- The floor of a 50-litre diesel tank, and also what fixes that tank to the machine.
- Datum: the machine's centre line, at the back faces of the two front posts, on top of the side rails.
- Side rails: solid bars 30 wide, centred 285 to each side, running back 460. Each has M6 threads at 30, 230 and 430.
- Behind them two posts end at the same height, from 460 to 510.
- Tank walls: 524 wide, from 20 to 460, welded on top.
- Underneath: three weld-on valves, 26 in diameter with a 15 bore, for feed, return and drain. A hand reaches them only from the front. An 18 mm pick-up pipe stands over the feed valve.
- The bodywork is 600 wide.
- Load: about 41 kg of fuel on rough ground. Ten a year.

A tank with its own floor would need brackets to hold it. If the floor is made wider than the tank, its rim becomes the bracket.

The plate is 598 wide, just inside the bodywork, and 507 long, so it also rests on the rear posts. That leaves a rim of 37 beside the tank, where six 6.6 mm holes meet the rails' threads and a socket key has room beside the wall.

All three valves sit in a row 55 behind the datum, within a hand's reach: feed in the middle, return at 70 and drain at 190 to the left. Return and drain have 19 mm holes, larger than the valves' bore and smaller than their rim, which is welded round. The feed's hole is 18, since the pick-up pipe stands in it.

Mild steel, 4 mm, takes these welds well. It is laser cut, with corners of 8, and stays flat.

CAD program (build123d, mm):

```python
"""Fuel tank deck.

x runs to the machine's left, y rearward, z up. The brief's datum lies at x = 0, y = 170, z = 1060.
"""

import math
from build123d import *

POST = (50, 40, 4)
HEAVY_POST = (50, 50, 6)
SMALL_BAR = (30, 30, 4)
WALL = 4
CLEAR = {4: 4.5, 5: 5.5, 6: 6.6, 8: 9, 10: 11, 12: 13.5, 16: 17.5, 20: 22}
HALF = 300
SIDE_RAIL_X = HALF - SMALL_BAR[0] / 2
COCK_HOLE = 19
HOUSE_Y = (130, 680)
HOUSE_TOP = 1060
HOUSE_OPEN_Y = (HOUSE_Y[0] + POST[1], HOUSE_Y[1] - HEAVY_POST[1])
HOUSE_MID = sum(HOUSE_OPEN_Y) / 2
FUEL_TANK_SCREW_Y = [HOUSE_MID + y for y in (-200, 0, 200)]
FUEL_RETURN = (70, 225)
FUEL_FEED = (0, 225)
FUEL_DRAIN = (190, 225)
PICKUP_D = 18
LEFT = (1, 0, 0)
REAR = (0, 1, 0)
UP = (0, 0, 1)
SIDES = (-1, 1)  # right, left
CUT = Mode.SUBTRACT


def span(start, size):
    return tuple(sorted((start, start + size)))


def outline(*corners):
    """A polygon; a third number rounds that corner."""
    points, runs = [Vector(c[0], c[1]) for c in corners], []
    for k, (p, c) in enumerate(zip(points, corners)):
        back, on = (points[k - 1] - p).normalized(), (points[(k + 1) % len(points)] - p).normalized()
        r, half = c[2] if len(c) > 2 else 0, math.radians(back.get_angle(on)) / 2
        lead = r / math.tan(half)
        runs.append((p + back * lead, p + (back + on).normalized() * (r / math.sin(half) - r), p + on * lead) if r else (p, None, p))
    edges = []
    for (start, crown, end), following in zip(runs, runs[1:] + runs[:1]):
        if crown is not None:
            edges.append(Edge.make_three_point_arc(start, crown, end))
        if (following[0] - end).length > 1e-6:
            edges.append(Edge.make_line(end, following[0]))
    return Face(Wire(edges))


def rect(u, v, r=0):
    return outline((u[0], v[0], r), (u[1], v[0], r), (u[1], v[1], r), (u[0], v[1], r))


def circle(d, at=(0, 0)):
    return Wire.make_circle(d / 2, Plane(origin=(*at, 0)))


def prism(axis, along, sketch, mode=Mode.ADD):
    """Extrudes a sketch along an axis. It is drawn in (y, z) for X, (x, z) for Y and (x, y) for Z."""
    way, plane = {"X": (LEFT, Plane.YZ), "Y": (REAR, Plane.XZ), "Z": (UP, Plane.XY)}[axis]
    faces = [Pos(Vector(way) * along[0]) * (plane * f) for f in (sketch if isinstance(sketch, list) else [sketch])]
    extrude(faces, amount=along[1] - along[0], dir=way, mode=mode)


def block(x, y, z, r=0, axis="Z", mode=Mode.ADD):
    along, u, v = {"X": (x, y, z), "Y": (y, x, z), "Z": (z, x, y)}[axis]
    prism(axis, along, rect(u, v, r), mode)


def rods(axis, along, d, centres=((0, 0),), mode=Mode.ADD):
    prism(axis, along, [Face(circle(d, at)) for at in centres], mode)


def holes(axis, along, d, centres=((0, 0),)):
    rods(axis, along, d, centres, CUT)


z = span(HOUSE_TOP, WALL)
with BuildPart() as p:
    block((1 - HALF, HALF - 1), (HOUSE_OPEN_Y[0] + 2, HOUSE_Y[1] - 1), z, 8)
    holes("Z", z, CLEAR[6], [(s * SIDE_RAIL_X, y) for s in SIDES for y in FUEL_TANK_SCREW_Y])
    holes("Z", z, COCK_HOLE, [FUEL_RETURN, FUEL_DRAIN])
    holes("Z", z, PICKUP_D, [FUEL_FEED])

result = p.part
```
